A 12.8 kg robotic mower is carried by its tail with one hand, nose down. This part is the grip. Measured from the ground under the rear axle, y rearward and z up, in mm:

- It hangs under two chassis columns at (±77,187). They end at z 113 in spigots Ø7.6, 2.8 long, each with a pilot hole for a 4.2 screw from below.
- The chassis's rear wall stands at y 174. Fingers need 22 between it and the grip.
- The shell overhead begins at z 146.
- Pull: 250 N rearward, on the middle of the grip.
- Eight warning signs, 15 square, must be readable from behind.
- Sun, rain, wet hands; no pocket may hold water.

Yearly need: 60,000.

The grip is a U: two arms reach forward to the columns, and a bar 27 deep joins them behind a finger gap of about 25. Moulded in PP-GF30 and cored from below, it has 3 mm walls all round, with no thick section to sink and no hollow that holds rain.

Between the screws the bar spans 154. Taken as simply supported, it sees 250 × 154 / 4 = 9,600 N mm, or about 12 MPa in the channel section, which is low for this material.

The spigots pass into holes in the top wall. They are 0.2 shorter than the wall is thick, so a washer clamps the handle and not the spigot's end. The spigots, not the screws, take the sideways pull.

The rear of the bar slopes 31° and carries eight fields, 0.6 deep, where the signs are protected from rubbing.

The fingers carry 12.8 × 9.81 = 126 N round the bar, and square edges would cut into them. So its top edge at the finger gap has a radius of 2, and its 3 mm rims below have a radius of 1 on both sides, with a flat of about 1 between. The mould parts where the rims' outer radius begins, and its core side forms the rims.

The model, in CadQuery:

```python
"""Handle."""

import math
import cadquery as cq


def lean(height, angle):
    return abs(height) * math.tan(math.radians(angle))


def both(half):
    """A whole outline from the corners of its +x half."""
    return [*half, *[(-p[0], *p[1:]) for p in reversed(half) if p[0]]]


def oblong(w, h, r):
    return [(i * w / 2, j * h / 2, r) for i, j in ((1, -1), (1, 1), (-1, 1), (-1, -1))]


def outline(work, corners, grow=0.0):
    """A wire through anticlockwise corners (x, y) or (x, y, radius), grown all round by grow."""
    spots = [cq.Vector(c[0], c[1]) for c in corners]
    ways = [(b - a).normalized() for a, b in zip(spots, spots[1:] + spots[:1])]
    for k, p in enumerate(spots):
        u, v = ways[k - 1], ways[k]
        p = p + cq.Vector(u.y + v.y, -u.x - v.x) * (grow / (1 + u.dot(v)))
        turn = u.getAngle(v)
        r = corners[k][2] + grow if len(corners[k]) > 2 else 0
        start = p - u * (r * math.tan(turn / 2))
        work = work.lineTo(start.x, start.y) if k else work.moveTo(start.x, start.y)
        if r:
            middle = p + (v - u).normalized() * (r * (1 / math.cos(turn / 2) - 1))
            end = p + v * (r * math.tan(turn / 2))
            work = work.threePointArc((middle.x, middle.y), (end.x, end.y))
    return work.close()


def block(corners, z0, z1, grow, draft):
    """An outline drawn out from z0 to z1, narrowing by its draft."""
    base = outline(cq.Workplane("XY", origin=(0, 0, z0)), corners, grow)
    return outline(base.workplane(offset=z1 - z0), corners, grow - lean(z1 - z0, draft)).loft(ruled=True)


HANDLE_SCREWS, HANDLE_Z = [(77, 187), (-77, 187)], (92, 113)     # two columns take a case screw from above and a screw of the handle from below
HANDLE_WALL, SPIGOT = 3, 7.6      # the columns' ends stand in the handle's wall
HANDLE = both([(88, 175), (88, 209, 8), (74, 224, 10), (0, 226, 400)])
HANDLE_HOLE = both([(66, 150), (66, 197, 7), (0, 199, 400)])
HANDLE_SLOPE = ((205, HANDLE_Z[1]), (230, HANDLE_Z[0] + 6))      # y, z
SIGNS, SIGN_PITCH, SIGN_DEEP, SIGN_LAND = 8, 18.5, 0.6, 1.2
HANDLE_ROUND = (2, 1)       # radii for the fingers: of the top edge at their gap, and on both sides of the rims below


def handle_body(depth):
    low, high = HANDLE_Z
    side = [(160, 80), (230, 80), HANDLE_SLOPE[1], (*HANDLE_SLOPE[0], 8), (160, high)]
    return (
        block(HANDLE, low - depth, high + 1, -depth, 2)
        .intersect(outline(cq.Workplane("YZ"), side, -depth).extrude(95, both=True))
        .cut(block(HANDLE_HOLE, low - depth - 1, high + 2, depth, -2))
    )


top, foot = (cq.Vector(0, *p) for p in HANDLE_SLOPE)
slope = cq.Plane(top + (foot - top) * 0.39, cq.Vector(1, 0, 0), cq.Vector(1, 0, 0).cross(foot - top))

gap_x, gap_y = HANDLE_HOLE[0][0] + 2, HANDLE_HOLE[2][1] + 2
handle = (
    handle_body(0)
    .faces(">Z")
    .edges(cq.selectors.BoxSelector((-gap_x, 0, 0), (gap_x, gap_y, HANDLE_Z[1] + 1)))
    .fillet(HANDLE_ROUND[0])
)

sign = block(oblong(SIGN_PITCH - SIGN_LAND, 17, 1.5), 0.2, -SIGN_DEEP, 0.1, 35).val()
signs = (
    cq.Workplane(slope)
    .rarray(SIGN_PITCH, 1, SIGNS, 1)
    .eachpoint(lambda loc: sign.moved(loc), useLocalCoordinates=True)
)
spigots = (
    cq.Workplane("XY", origin=(0, 0, HANDLE_Z[1] - 4))
    .pushPoints(HANDLE_SCREWS)
    .circle((SPIGOT + 0.3) / 2)
    .extrude(5)
)

handle = handle.cut(signs).cut(handle_body(HANDLE_WALL)).cut(spigots)
handle = handle.faces("<Z").edges().fillet(HANDLE_ROUND[1])      # the rims

result = handle
```
